A light-tight cabinet weighing 142 N needs a rear closure that keeps its shell square when one person lifts it. Measured from the foot of the panel's outer face at mid-width and seen from behind, the side walls' inner faces are at ±176.5 mm, and a 1.5 mm floor plate meets the panel's inside 28 mm up; the roof, 483 mm up, sends a flange 60 mm down just inside the panel and side skirts 20 mm down. Mains connectors on that flange stand out through the panel between 441.5 and 468.5 mm up, from 52.5 mm left to 115.5 mm right, two 4 mm camera leads leave through a 13 x 13 mm bush 125 mm left and 327 mm up, and 500 panels are needed a year.

A flat sheet would give the side walls nothing to be welded to, so the panel has a flange 18 mm deep along each side. It is 1.5 mm steel, laser cut and bent twice, 353 mm wide to fit between the walls, and spot welded to them. It is coated with them and black inside.

The flanges start 29.5 mm up, on top of the floor plate, and end at 460 mm, 3 mm below the roof's skirts. Each end of a flange needs a bend relief. The lower pair would be small windows into the dark chamber, but the floor plate's edge stands behind them.

A notch 260 mm wide and 46 mm deep in the top edge clears the connectors by 4.5 mm below. The roof's flange reaches 14 mm further down than the notch, so light has no straight way in.

The notch and the upper reliefs leave the weakest section, 84 mm of sheet. Even the whole 142 N across it gives 142/(84 x 1.5) = 1.1 MPa.

The part in CadQuery (millimetres):

```python
"""Back panel."""

import cadquery as cq

T = 1.5
W, H = 356, 483
SHELL_Z = 65
RAIL_H = 28
ROOF_SKIRT = 20
NOTCH_W = 260
NOTCH_H = 46
BACK_FLANGE = 18
FUSE_CUT = (13, 13)

LEAD_BUSH = (125, 392)


def block(width, depth, bottom, top):
    """A box centred on x, with its back at y = 0, between two heights."""
    return cq.Workplane("XY", origin=(0, -depth, bottom)).box(
        width, depth, top - bottom, centered=(True, False, False)
    )


low, high = RAIL_H + T, H - ROOF_SKIRT - 3  # the flanges stand on the floor plate, which closes their lower reliefs, and clear the roof's skirts

# A strip of sheet that is bent at each corner
outside = block(W - 2 * T, BACK_FLANGE, low, high).edges("|Z and >Y").fillet(2 * T)
inside = (
    block(W - 4 * T, BACK_FLANGE - T, low, high)
    .edges("|Z and >Y")
    .fillet(T)
    .translate((0, -T, 0))
)
panel = outside.cut(inside)

panel = panel.union(block(W - 8 * T, T, 0, H))
for bottom, top in ((0, low - T), (high + T, H)):
    panel = panel.union(block(W - 2 * T, T, bottom, top))

notch = (
    cq.Workplane("XZ")
    .center(0, H - NOTCH_H / 2)
    .rect(NOTCH_W, NOTCH_H)
    .extrude(2 * T, both=True)
)
window = (
    cq.Workplane("XZ")
    .center(LEAD_BUSH[0], LEAD_BUSH[1] - SHELL_Z)
    .rect(*FUSE_CUT)
    .extrude(2 * T, both=True)
)

result = panel.cut(notch).cut(window)
```
